Behind the smoked front panel of a hand trainer's pump unit, this part blocks lamp light except where figures and symbols show. 20,000 a year.

- Recess 178 x 103 mm, corners R46; 0.5 mm of depth is left between panel and white diffuser. Glued to both.
- Datum: centre of the front, mm. Each window stays over its lamp.
- Level digits, 12x22.5, stroke 2.2: (±37,12.5).
- Timer digits, 8x14.5, stroke 1.5: x ±7, ±16.2, y -3; colon dots (0,0), (0,-6).
- Symbol wells: rest 6x7 (-41,33); passive 11x10 (-20,31); mirror 16x10 (0,31); game 12x11 (20,31); radio 5x7 (41,33); fist 8x11 (-54,11); arrows 7x7 (±22,12.5); hand 8x11 (54,11); battery 4.5x7.5 (-29,-6).
- Key wells, 10x10: plus (±54,28.5); minus (±54,-6.5); power (-44,-40); start (44,-40).
- Passive, mirror and game repeat as keys at x -22, 0, 22, y -40. All nine keys sense a finger's touch through this part.

The job is to be opaque, flat and exact, with no load. Black PET film 0.5 mm thick fills the depth left in the stack. It also insulates, as the touch keys need: a metal or conductive film would screen them. The outline is 177.4 x 102.4 mm, so it drops into the recess with about 0.3 mm all round.

It shows 63 signs: 42 digit strokes, two colon dots and 19 symbols. Some bars are only 0.8 mm wide and some webs about 0.5 mm, too fine for a steel-rule die, so the film is laser cut.

Digit strokes have pointed ends that stop 0.35 mm short of each corner. That leaves a 0.5 mm web between neighbours, which holds the middle of each figure in place. The power symbol's ring is open for 3.2 mm at the top for the same reason: with its 1 mm bar in the gap, two bridges of 1.1 mm carry the disc inside. Every symbol stays within its well, so no lamp lights its neighbour's sign.

The part in CadQuery (millimetres):

```python
"""Mask. x and y run from the centre of the front; z = 0 is the film's back, on the diffuser, and +z faces the viewer."""

import cadquery as cq

UNIT_W = 186
UNIT_H = 111
UNIT_R = 50
RIM = 4
FILM_T = 0.5
PANEL_PLAY = 0.3
LEVEL_DIGIT, LEVEL_AT = (12, 22.5, 2.2), [(-37, 12.5), (37, 12.5)]  # width, height, stroke
TIMER_DIGIT, TIMER_AT = (8, 14.5, 1.5), [(x, -3) for x in (-16.2, -7, 7, 16.2)]
COLON_D, COLON_AT = 1.9, [(0, 0), (0, -6)]
LAMPS = [("rest", -41, 33), ("passive", -20, 31), ("mirror", 0, 31), ("game", 20, 31), ("radio", 41, 33),
         ("fist", -54, 11), ("left", -22, 12.5), ("right", 22, 12.5), ("hand", 54, 11), ("battery", -29, -6)]
KEYS = [("plus", -54, 28.5), ("minus", -54, -6.5), ("power", -44, -40), ("passive", -22, -40), ("mirror", 0, -40),
        ("game", 22, -40), ("start", 44, -40), ("minus", 54, -6.5), ("plus", 54, 28.5)]


def point(place, x=0, y=0, z=0):
    return (place * cq.Location((x, y, z))).toTuple()[0]


def oval(less=0):
    """The unit's outline, smaller all round by less."""
    return cq.Sketch().rect(UNIT_W - 2 * less, UNIT_H - 2 * less).vertices().fillet(UNIT_R - less).reset()


def segments(size):
    """Middle, length and turn of the strokes a to g of a digit."""
    w, h, stroke = size
    x, y = (w - stroke) / 2, (h - stroke) / 2
    return [(0, y, 2 * x, 0), (x, y / 2, y, 90), (x, -y / 2, y, 90), (0, -y, 2 * x, 0), (-x, -y / 2, y, 90), (-x, y / 2, y, 90), (0, 0, 2 * x, 0)]


def figures():
    return [(LEVEL_DIGIT, at) for at in LEVEL_AT] + [(TIMER_DIGIT, at) for at in TIMER_AT]


HAND_SHAPE = [(-1.3, -5), (1.8, -5), (3.2, -2.5), (3.2, 3.2), (2.2, 4.4), (0.6, 5), (-1.4, 4.2), (-1.7, -0.6), (-3.3, 0.7), (-3.8, -0.2)]
SYMBOLS = {  # windows in the mask, through which the lamps show
    "plus": [[(s * x, s * y) for s in (1, -1) for x, y in ((3.2, -0.5), (3.2, 0.5), (0.5, 0.5), (0.5, 3.2), (-0.5, 3.2), (-0.5, 0.5))]],
    "minus": [[(-2.8, -0.4), (2.8, -0.4), (2.8, 0.4), (-2.8, 0.4)]],
    "left": [[(-3, 0), (3, -3.2), (1.4, 0), (3, 3.2)]],
    "right": [[(3, 0), (-3, 3.2), (-1.4, 0), (-3, -3.2)]],
    "hand": [HAND_SHAPE],
    "fist": [[(-2.3, -5), (2.3, -5), (2.4, -3), (3.6, -0.5), (3.6, 2.2), (-3.6, 2.2), (-3.6, -1), (-2.3, -3)],
             *[[(x, 2.7), (x + 1.3, 2.7), (x + 1.3, 4.8), (x, 4.8)] for x in (-3.4, -1.55, 0.3, 2.15)]],
    "mirror": [[(-0.4, -4.8), (0.4, -4.8), (0.4, 4.8), (-0.4, 4.8)], *[[(s * (4.2 - 0.9 * x), 0.85 * y) for x, y in HAND_SHAPE] for s in (1, -1)]],
    "passive": [[(-5, 0), (0, -4.8), (3, -1.8), (0.4, 0.2), (2, 1.6), (-1.4, 3.6)], [(-0.4, 3.8), (1.6, 4.8), (5.2, 1), (3.6, -1.2), (3, -0.6), (3.9, 0.9), (1.5, 3.5), (0.6, 3.1)]],
    "game": [[(-5.8, 1.2), (-3.8, -4.8), (1.6, -3), (-0.4, 3)], [(0.3, 3.4), (2, -1.8), (4.4, -2.4), (5.8, 4.2), (0.8, 5.2)]],
    "start": [[(-4.2, -3), (1, 0), (-4.2, 3)], *[[(x, -2.8), (x + 0.9, -2.8), (x + 0.9, 2.8), (x, 2.8)] for x in (1.8, 3.4)]],
    "battery": [[(-1.7, y), (1.7, y), (1.7, y + 1.1), (-1.7, y + 1.1)] for y in (-3.2, -1.45, 0.3, 2.05)],
    "rest": [[(-1.3, -2.6), (1.3, -2.6), (2.6, 0.4), (-2.6, 0.4)], [(-0.8, 1), (0.2, 1), (0.8, 3), (-0.2, 3)]],
    "radio": [[(-0.2, 0.3), (2, 1.6), (-0.2, 3.1)], [(-0.2, -0.3), (-0.2, -3.1), (2, -1.6)], [(-0.8, 0), (-2.2, 1.6), (-2.2, -1.6)]],
    "power": [[(-0.5, -0.4), (0.5, -0.4), (0.5, 4.6), (-0.5, 4.6)]]}

mask = cq.Workplane("XY").placeSketch(oval(RIM + PANEL_PLAY)).extrude(FILM_T)

power_at = [(x, y) for name, x, y in KEYS if name == "power"]
gap = cq.Workplane("XY").pushPoints([(x, y + 2.5) for x, y in power_at]).rect(3.2, 5).extrude(FILM_T)
ring = cq.Workplane("XY").pushPoints(power_at).circle(4).circle(3).extrude(FILM_T).cut(gap)
colon = cq.Workplane("XY").pushPoints(COLON_AT).circle(COLON_D / 2).extrude(FILM_T)

shapes = [[(x + u, y + v) for u, v in shape] for name, x, y in LAMPS + KEYS for shape in SYMBOLS[name]]
for size, (x, y) in figures():
    for u, v, length, turn in segments(size):
        a, b = length / 2 - 0.35, size[2] / 2
        place = cq.Location((x + u, y + v, 0), (0, 0, 1), turn)
        shapes.append([point(place, *p)[:2] for p in ((a, 0), (a - b, b), (b - a, b), (-a, 0), (b - a, -b), (a - b, -b))])
outlines = [cq.Wire.makePolygon([cq.Vector(*p) for p in shape], close=True) for shape in shapes]
windows = cq.Workplane("XY").newObject(outlines).toPending().extrude(FILM_T)

result = mask.cut(ring).cut(colon).cut(windows)
```
